A raised box on top of a motor carries the power receptacle and hides its wiring. Datum: the receptacle's vertical axis, and the motor's flat, bare-metal seat as zero height.

- Seat: 44 mm wide, from 22 mm in front of the axis to 30 mm behind it
- Leads come up through a slot 22 mm wide and 8 mm long, centred 22.1 mm behind the axis
- Receptacle: 38.1 mm square flange, 28.6 mm shell, solder cups reaching 13 mm below the flange
- Four M3 screws on a 29.4 mm square run from the receptacle into the motor, where thread lock seals their through holes
- Six leads, up to 2.4 mm thick, each with at least 57 mm of its length to be stowed inside: five from the slot, one from an M4 earth terminal on the seat, 14 mm to one side of the axis
- A 1 mm rubber gasket at each end, to be squeezed to 0.8 mm
- The receptacle's flange may lie at most 42 mm up
- The box must be earthed to the motor; immersion-tight, coolant outside
- 12,000 a year

A thin-walled open box with screw columns suits a die-casting in A380. Only the feet, the two sealing faces and the screw holes are machined.

The base is 42 mm wide and reaches 21 mm forward but 29 mm back. The slot ends 26.1 mm behind the axis, and inside a 2.5 mm wall that just fits. The top is 40 mm square, enough for the receptacle's flange. The sides slope between the two outlines, which also gives draft.

The top lies 29 mm above the seat. With the 0.8 mm gasket and 13 mm of receptacle, that leaves 16.8 mm under the solder cups for the slack.

The four corners stand 0.8 mm below the lower sealing face, as feet on the bare seat. They earth the block and stop the gasket's squeeze at the right height, however hard the screws are tightened. Columns round the 3.4 mm screw holes carry the clamping force straight down and join the walls at the corners.

The model, in build123d:

```python
"""Power block. Z = 0 is the lower sealing face, 0.8 above the motor's seat; Y points to the front."""

from functools import cache
from build123d import *

LOW = (Align.CENTER, Align.CENTER, Align.MIN)
STOCK = 0.5  # on cast faces that are machined
DRAFT = 1
CLEARANCE = {2: 2.2, 2.5: 2.7, 3: 3.4, 4: 4.5, 5: 5.5, 6: 6.6}
BLOCK_W, BLOCK_TOP_W, BLOCK_REAR, BLOCK_H, BLOCK_WALL, BLOCK_R = 42, 40, 29, 28.2, 2.5, 2
SOCKET_HOLES = 29.4
SOCKET_M = 3
SHELL_HOLE_D = 30
BLOCK_COLUMN_D = 6.6
GASKET_T = 1
GASKET_SET = 0.8
BLOCK_FOOT = 3
SOCKET_CORNERS = [(a * SOCKET_HOLES / 2, b * SOCKET_HOLES / 2) for a, b in ((1, 1), (-1, 1), (-1, -1), (1, -1))]
BLOCK_L, BLOCK_SHIFT = BLOCK_W / 2 + BLOCK_REAR, (BLOCK_W / 2 - BLOCK_REAR) / 2


def block_columns():
    """Round the four screws, and out to the corners."""
    with BuildSketch() as columns:
        with GridLocations(SOCKET_HOLES + BLOCK_REAR - BLOCK_COLUMN_D, SOCKET_HOLES + BLOCK_REAR - BLOCK_COLUMN_D, 2, 2):
            RectangleRounded(BLOCK_REAR, BLOCK_REAR, BLOCK_COLUMN_D / 2)
    return columns.sketch


def between_feet(foot):
    """The block's plan without its four corners."""
    with BuildSketch() as cross, Locations((0, BLOCK_SHIFT)):
        Rectangle(BLOCK_W - 2 * foot, BLOCK_L + 2)
        Rectangle(BLOCK_W + 2, BLOCK_L - 2 * foot)
    return cross.sketch


BLOCK_PARTING = -GASKET_SET - STOCK


@cache
def cast_power_block():
    roof, columns = BLOCK_H - BLOCK_WALL, block_columns()
    with BuildPart() as casting:
        with BuildSketch(Plane.XY.offset(BLOCK_PARTING)), Locations((0, BLOCK_SHIFT)):
            RectangleRounded(BLOCK_W, BLOCK_L, BLOCK_R)
        with BuildSketch(Plane.XY.offset(BLOCK_H + STOCK)):
            RectangleRounded(BLOCK_TOP_W, BLOCK_TOP_W, BLOCK_R)
        loft(ruled=True)
        with BuildPart(mode=Mode.SUBTRACT):
            with BuildSketch(Plane.XY.offset(BLOCK_PARTING)), Locations((0, BLOCK_SHIFT)):
                RectangleRounded(BLOCK_W - 2 * BLOCK_WALL, BLOCK_L - 2 * BLOCK_WALL, 1.5)
            with BuildSketch(Plane.XY.offset(roof)):
                RectangleRounded(BLOCK_TOP_W - 2 * BLOCK_WALL, BLOCK_TOP_W - 2 * BLOCK_WALL, 1.5)
            loft(ruled=True)
            extrude(Plane.XY.offset(roof) * columns, amount=BLOCK_PARTING - roof, taper=DRAFT, mode=Mode.SUBTRACT)
        with Locations((0, 0, roof)):
            Cone(SHELL_HOLE_D / 2, SHELL_HOLE_D / 2 + 0.25, BLOCK_WALL + STOCK, align=LOW, mode=Mode.SUBTRACT)
    return casting.part


with BuildPart() as block:
    add(cast_power_block())
    with Locations((0, 0, -GASKET_SET)):
        Box(2 * BLOCK_L, 2 * BLOCK_L, BLOCK_H + GASKET_SET, align=LOW, mode=Mode.INTERSECT)
    extrude(between_feet(BLOCK_FOOT), amount=-GASKET_T, mode=Mode.SUBTRACT)
    with Locations(SOCKET_CORNERS):
        Cylinder(CLEARANCE[SOCKET_M] / 2, BLOCK_H, align=LOW, mode=Mode.SUBTRACT)

result = block.part
```
